Each of the two batteries in the glazing robot needs something across its top to keep it down when the machine bumps over site floors. Allow for jolts of 3 g.

A battery weighs 35 kg and is 410 mm long, 175 wide and 215 high. Two upright M8 rods rise from the floor on its lengthwise centre line, 446 mm apart, one beyond each end. From the battery's centre, the terminals lie 165 mm to each end and 55 mm to one side; they are 22 mm across and must stay well clear of metal. Crews change batteries on site with a spanner, lifting them straight up. The space is covered but damp. Yearly need: 400.

A flat bar does this job. It rests on the battery's top, the rods pull its ends down, and with two nuts off it lifts away and leaves the battery free.

At 3 g the battery pushes up with 35 × 9.81 × 3 = 1,030 N, so each rod takes about 515 N. The rods stand 18 mm beyond the case, which bends the bar with 9 N m. A section of 40 × 8 mm sees about 22 MPa, so mild steel S235 is ample.

The bar is 472 mm long, which leaves 13 mm beyond each hole's centre. Its 40 mm width keeps 24 mm between its edge and the terminals. The 9 mm holes drop over M8 rods that aren't quite upright. It is laser-cut in one pass with its holes, then zinc plated against damp.

A bare bar would be a hazard when it comes off. It is 472 mm long, and the terminals stand only 330 mm apart on the same side, so a bar that slips from the hand could fall across both and short the battery. After plating it therefore gets a heat-shrink sleeve, 420 mm long once shrunk and centred between the holes. The sleeve ends about 5 mm short of the nuts, which still bear on steel. The terminals span 352 mm over their outer edges, so the two bare ends can't touch both at once.

CAD program (CadQuery, mm):

```python
"""Battery strap."""

import cadquery as cq

CLEAR = {3: 3.4, 4: 4.5, 5: 5.5, 6: 6.6, 8: 9, 10: 11, 12: 13.5, 16: 17.5, 20: 22}
BATTERY_RODS = 446

length = BATTERY_RODS + 26
width = 40
t = 8
pierced = [(-BATTERY_RODS / 2, 0), (BATTERY_RODS / 2, 0)]
d = CLEAR[8]

plate = (
    cq.Workplane("XY")
    .rect(length, width)
    .pushPoints(pierced)
    .circle(d / 2)
    .extrude(t)
)

result = plate  # once plated, it gets a heat-shrink sleeve over its middle 420 mm
```
